The user's finger works this part to shut and release a jar's clamp. All positions are from its pivot axis with the clamp shut; "side" means each side of the centre plane.

- Pivot: two fixed wire eyes, 2.8 mm bore, 7.3 to 10.0 mm to the side.
- It carries a loop with two inturned 2.4 mm pins, axis 5.3 mm toward the jar and 10.8 mm down. Pin tips are 6 mm and the loop's legs 13.2 mm to the side.
- The loop pulls up with 110 N, briefly 180 N. Shut, its line of pull passes 5.0 mm on the jar's side of the pivot, and its legs rest against the wire that forms the fixed eyes, which stops the lever there.
- Finger force: at most 40 N to shut, at least 5 N to open.
- Glass: reaches 3.0 mm outboard of the pivot at 34 mm down. A fingertip must get behind the handle.
- Nothing may stand more than 22 mm outboard of the pivot.
- Wet hands, brine, washing at 80 °C; 5,000 openings.
- Yearly need: 300,000.

Two pivots and a handle can be one bent wire: 2.4 mm stainless spring wire, 1.4310 NS, formed from coil. Its inturned ends are the pivot pins. They stop 5.5 mm from centre, 1.8 mm past the fixed eyes, and the long legs spread to let them in.

The loop's position sets a 12 mm crank. I make the lever 36.4 mm from pivot to tip, three times the crank, so opening starts at 110 x 5.0 / 36.4 = 15 N. A 40 N finger bends each leg at the loop's joint to about 430 MPa.

That joint is an eye wound on a pin, 2.8 mm in bore. The wire shifts 2.5 mm sideways as it winds, just more than its thickness, so the legs pass each other. Below it the handle slopes outward and ends in a U with 5 mm corners, about 9 mm off the glass for the fingertip.

CAD program (CadQuery, mm):

```python
"""Lever, drawn shut in its place on the jar: origin on the jar's axis at its foot, z up, the jar toward +y.

The pivot axis, from which the brief measures, runs along x through PIVOT.
"""

from math import acos, atan2, cos, hypot, radians, sin, tau
import cadquery as cq

WIRE = 2.4
BEND_R = 2.6
EYE_RISE = 2.5
END_BREAK = 0.3
PULL = cq.Vector(0, 0, BEND_R - WIRE)  # a loaded pin lies this far off the centre of its eye
PIVOT = cq.Vector(0, -57.5, 170)
CRANK, CRANK_ANGLE = 12, radians(26)
KNUCKLE = PIVOT + cq.Vector(0, CRANK * sin(CRANK_ANGLE), -CRANK * cos(CRANK_ANGLE))  # axis of the loop's pins; the lever has turned 38 degrees past dead centre, toward the jar
CRANK_X, LEVER_TIP_X = 11.8, 9
LEVER_BEND_R, LEVER_KNEE, LEVER_TIP = 5, (-68.5, 145), (-70.5, 136)  # a finger finds room under the tip
LEVER_PIN_X = 5.5


def eye(before, centre, after, way):
    """Draws an eye round a pin along x, between the legs from two points (way 1 winds from +y to +z)."""
    def touch(point, side):
        _, y, z = (point - centre).toTuple()
        return atan2(z, y) + side * acos(BEND_R / hypot(y, z))

    start = touch(before, way)
    turn = way * (way * (touch(after, -way) - start) % tau)
    points = []
    for k in range(13):
        angle = start + turn * k / 12
        x = before.x + (after.x - before.x) * k / 12
        points.append(centre + cq.Vector(x, BEND_R * cos(angle), BEND_R * sin(angle)))
    tangents = [(points[0] - before).normalized(), (after - points[-1]).normalized()]
    return cq.Edge.makeSpline(points, tangents=tangents, scale=False)


def lever_path():
    """Draws the half of the lever on +x, from the pivot pin to the middle of the tip."""
    corner, knee = PIVOT + cq.Vector(CRANK_X, 0, 0), cq.Vector(CRANK_X - EYE_RISE, *LEVER_KNEE)
    loop = eye(corner, KNUCKLE - PULL, knee, 1)
    crank = cq.Wire.makePolygon(
        [PIVOT + cq.Vector(LEVER_PIN_X, 0, 0), corner, loop.startPoint()]
    ).fillet(BEND_R)
    handle = cq.Wire.makePolygon(
        [loop.endPoint(), knee, cq.Vector(LEVER_TIP_X, *LEVER_TIP), cq.Vector(0, *LEVER_TIP)]
    ).fillet(LEVER_BEND_R)
    return cq.Wire.assembleEdges([*crank.Edges(), loop, *handle.Edges()])


path = lever_path()

result = (
    cq.Workplane("YZ", origin=(PIVOT + cq.Vector(LEVER_PIN_X, 0, 0)).toTuple())
    .circle(WIRE / 2)
    .sweep(path)
    .mirror("YZ", union=True)
    .faces("%PLANE")
    .edges()
    .chamfer(END_BREAK)
)
```
